A robot's elbow has a round service opening on each side, and both must close against hosed water with the same cover, 120 a year in all. Each opening is a 76 mm bore in a flat face 96 mm high, centred on it, with eight M3 threads on an 86 mm circle, the first 22.5 degrees from the arm's length. On one side the cover also carries a motor drive board for 48 V and 8 A on its inside, held by four M2.5 screws at 44 × 34 mm, with the 44 across the arm's length so that its plugs pass above and below a 25 mm slip ring behind the opening, and has to take the board's heat out to the air.

The opening is round, so I turn the cover and seal it in the bore. A 75.8 mm spigot, 6 mm deep, has a groove for a 73 × 2 O-ring. Between the groove's floor and the bore are 1.5 mm, which squeezes the 2 mm cord by a quarter however hard the screws are pulled.

The board needs a heat path, so the disc is solid 6061, 8 mm through the middle. Its M2.5 threads are 4.2 mm deep and stay blind, so they can't leak. Both covers get them, and one piece serves both sides.

Outside, the disc stands 2 mm proud. It is 97 mm across, with two flats milled to 92 so that it stays inside the 96 mm face.

CAD program (build123d, mm):

```python
"""Port cover. The round hatch; one of the two carries the motor drive board on its inside. z = 0 lies on the elbow's flat face, z points out and x runs along the arm."""

import functools
import math
from types import SimpleNamespace as Sizes
from build123d import *

THREAD_PITCH = {2: 0.4, 2.5: 0.45, 3: 0.5, 4: 0.7, 5: 0.8, 6: 1, 8: 1.25, 10: 1.5}
CLEARANCE = {2: 2.4, 2.5: 2.9, 3: 3.4, 4: 4.5, 5: 5.5, 6: 6.6, 8: 9, 10: 11}
CAP_HEAD = {2: 3.8, 2.5: 4.5, 3: 5.5, 4: 7, 5: 8.5, 6: 10, 8: 13, 10: 16}
LEAD_IN = 0.4  # chamfer on turned edges, bores and spigots
SMALL_DRIVE = Sizes(name="Small servo drive", size=(50, 40), holes=(44, 34), screw=2.5, pad=(22, 22), pegs=[], lying=(), leads=18.5, fuse=(-18.5, 8),
                    plugs={"in": (19, 5, 18.5), "motor": (19, -8.6, 18.5), "out": (-19, -4, 18.5), "encoder": (-4.5, -17, 6), "scale": (-14, -17, 6), "brake": (-13, 17, 6)})
PORT = Sizes(x=134, bore=76, d=97, flats=92, proud=2, spigot=6, pcd=86, groove=(-4.5, -1.8), o_ring=(73, 2))
FLIP = Rot(180, 0, 0)


def polar(radius, angle, centre=(0, 0)):
    return centre[0] + radius * math.cos(math.radians(angle)), centre[1] + radius * math.sin(math.radians(angle))


def circle_of(pcd, count, z, start=0, under=False):
    """Places on a bolt circle. The z of each points out of the face: up, or down if under."""
    return [Pos(*polar(pcd / 2, start + 360 * k / count), z) * (FLIP if under else Location()) for k in range(count)]


def corners_of(size, z=0):
    return [Pos(x * size[0] / 2, y * size[1] / 2, z) for x in (-1, 1) for y in (-1, 1)]


def within(frame, places, lift=0):
    """The places as seen from outside a frame, each lifted along its own z."""
    return [frame * place * Pos(0, 0, lift) for place in places]


def outline(points, plane=Plane.XY):
    """A polygon; a third number rounds that corner."""
    with BuildSketch(plane) as sketch:
        with BuildLine():
            Polyline(*[p[:2] for p in points], close=True)
        make_face()
        for x, y, radius in (p for p in points if len(p) == 3):
            fillet(sketch.vertices().sort_by_distance((x, y, 0))[0], radius)
    return sketch.sketch


def section(points, edge=LEAD_IN, plane=Plane.XZ):
    """Half a section (radius, height) to revolve, with a chamfer on each square outside corner."""
    points = [p for p, q in zip(points, points[1:] + points[:1]) if math.dist(p, q) > 1e-6]
    sense = sum(a[0] * b[1] - a[1] * b[0] for a, b in zip(points, points[1:] + points[:1]))
    broken = []
    for before, corner, after in zip(points[-1:] + points, points, points[1:] + points[:1]):
        u, v = Vector(before) - Vector(corner), Vector(after) - Vector(corner)
        if edge and corner[0] and abs(u.dot(v)) < 1e-6 and v.cross(u).Z * sense > 0 and min(u.length, v.length) > 2.4 * edge:
            broken += [tuple(Vector(corner) + w.normalized() * edge)[:2] for w in (u, v)]
        else:
            broken.append(corner)
    return outline(broken, plane)


def steps(*stations):
    """One side of a stepped section, from (diameter, from, to) in order."""
    return [(d / 2, z) for d, start, end in stations for z in (start, end)]


@functools.cache
def revolved(*points):
    return Solid.revolve(Face(Wire.make_polygon([(r, 0, z) for r, z in points])), 360, Axis.Z)


def sink(places, *profile):
    """Cuts a round hole at each place; its profile is (radius, height) from the mouth down."""
    with Locations(*places):
        add(revolved((0, profile[0][1]), *[p for p in profile if p[0]], (0, profile[-1][1])), mode=Mode.SUBTRACT)


def clear(places, thread, depth, sunk=0, over=0):
    """Clearance holes, counterbored for a cap screw if sunk."""
    head, shank = CAP_HEAD[thread] / 2 + 0.25, CLEARANCE[thread] / 2
    sink(places, *([(head, over), (head, -sunk), (shank, -sunk)] if sunk else [(shank, over)]), (shank, -depth))


def tap(places, thread, depth, over=0):
    """Blind threads, drilled two pitches deeper. A thread that runs through is a plain hole of its size."""
    core, end = (thread - THREAD_PITCH[thread]) / 2, depth + 2 * THREAD_PITCH[thread]
    sink(places, (thread / 2, over), (thread / 2, -depth), (core, -depth), (core, -end), (0, -end - core * math.tan(math.radians(20))))


def port_screws(z):
    return circle_of(PORT.pcd, 8, z, 22.5)


PORT_BOARD = Rot(0, 180, 0) * Pos(0, 0, PORT.spigot) * Rot(0, 0, 90)  # its plugs lie above and below the slip ring

p = PORT
with BuildPart() as cover:
    revolve(section([(0, -p.spigot), *steps((p.bore - 0.2, -p.spigot, p.groove[0]), (p.o_ring[0], *p.groove), (p.bore - 0.2, p.groove[1], 0), (p.d, 0, p.proud)), (0, p.proud)]), Axis.Z)
    Box(p.d, p.flats, 30, mode=Mode.INTERSECT)
    clear(port_screws(p.proud), 3, p.proud)
    tap(within(PORT_BOARD, corners_of(SMALL_DRIVE.holes)), 2.5, 4.2)

result = cover.part
```
